A carton gripper hangs from a robot's tool flange on a welded steel stem. The stem's collar does not fit the flange, so this part goes between.

Robot side, ISO 9409-1-50-4-M6:
- flange 63 mm across, with a 31.5 H7 recess 6 mm deep;
- four M6 threads on a 50 mm circle;
- a 6 mm dowel standing 10 mm out, 25 mm from the axis and 45° from the nearest threads.

Gripper side:
- a flat collar 98 mm across with six 6.6 mm holes on an 80 mm circle; its middle covers the robot's screws.

Also:
- a 6 mm hose and a 4 mm cable pass through the middle;
- swinging a carton bends the joint with 90 N m, and lifting pulls with 420 N;
- the gripper must return to the same place and angle after removal;
- weight here costs payload.

120 a year.

Two bolt circles, one inside the other, make this a disc: 98 mm across like the collar, and 11 mm thick, turned from 6061-T6 to keep it light.

A 5 mm spigot, 31.46 mm across, centres it in the flange's recess. The dowel then has only the angle to fix. It sits in a slot 6 mm wide and 7 long that points at the axis, so it cannot fight the spigot.

The collar covers the robot's four screws, so their heads are sunk. The seats leave 4.5 mm of metal, and a 6 mm head ends 0.5 mm below the face. Bending loads the worst screw by about 4 x 90 / (4 x 0.05) = 1.8 kN.

The six collar threads run through all 11 mm, nearly two diameters, which suits M6 in aluminium. A 14 mm bore passes hose and cable side by side. A small hole in the rim marks the zero position.

The collar hides the robot's screws, so it comes off first. Its 6.6 mm holes alone would let it go back 0.3 mm off centre to any side, or turned by 0.4° either way. So two 6 mm dowels, 14 mm long, bring the gripper back to its place. They sit on the 80 mm circle at 30° and 150° from the slot, on the side away from the zero mark. Set opposite each other, they would let the gripper go back half a turn out. Their holes are reamed right through, so a worn dowel can be driven out from behind. Each is pressed 8 mm deep and stands 6 mm out into the 8 mm collar. The collar's designer is asked for a 6 mm reamed hole for one, and for the other a slot, 6 mm wide and 7 long, that points at the first. Until the collar has both, the dowels stay out, as they would hold it 6 mm off this face, and the gripper does not yet return to its place.

The model, in CadQuery:

```python
"""Tool adapter. z = 0 is the face that seats on the robot's flange, and z runs toward the gripper: upside down from how it hangs."""

import math
import cadquery as cq

CLEAR = {3: 3.4, 4: 4.5, 5: 5.5, 6: 6.6, 8: 9, 10: 11, 12: 13.5, 16: 18}
SINK = {3: 6.5, 4: 8, 5: 10, 6: 11, 8: 15, 10: 18, 12: 20}
DOWEL_FLOAT = 0.5  # each way, in a dowel's slot


def polar(r, angle):
    return (r * math.cos(math.radians(angle)), r * math.sin(math.radians(angle)))


def ring(circle, count, start=0):
    return [polar(circle / 2, start + k * 360 / count) for k in range(count)]


TOOL_SCREWS = ring(50, 4, 45)
TOOL_DOWEL = [(25, 0)]
COLLAR_D = 98
ADAPTER_T = 11
COLLAR_SCREWS = ring(80, 6)
COLLAR_DOWELS = [polar(40, way) for way in (30, 150)]  # not opposite each other, so the gripper goes back one way only
ADAPTER = [(7, -5), (15.2, -5), (15.73, -4.5), (15.73, 0), (48.5, 0), (49, 0.5), (49, ADAPTER_T), (7, ADAPTER_T)]
TOP = (0, 0, ADAPTER_T)

# A small hole, 3 across and 4 deep, that marks the zero position.
zero_mark = cq.Workplane("XZ", origin=(0, -COLLAR_D / 2, ADAPTER_T / 2)).circle(3 / 2).extrude(-4)

result = (
    cq.Workplane("XZ")
    .polyline(ADAPTER)
    .close()
    .revolve(360, (0, 0, 0), (0, 1, 0))
    .faces(">Z")
    .workplane(origin=TOP)
    .pushPoints(TOOL_SCREWS)
    .cboreHole(CLEAR[6], SINK[6], ADAPTER_T - 4.5)
    .faces(">Z")
    .workplane(origin=TOP)
    .pushPoints(COLLAR_SCREWS + COLLAR_DOWELS)
    .hole(6)
    # The tool's dowel only clocks the piece, in a slot that points at the centre
    .faces(">Z")
    .workplane(origin=TOP)
    .pushPoints(TOOL_DOWEL)
    .slot2D(6 + 2 * DOWEL_FLOAT, 6)
    .cutThruAll()
    .cut(zero_mark)
)
```
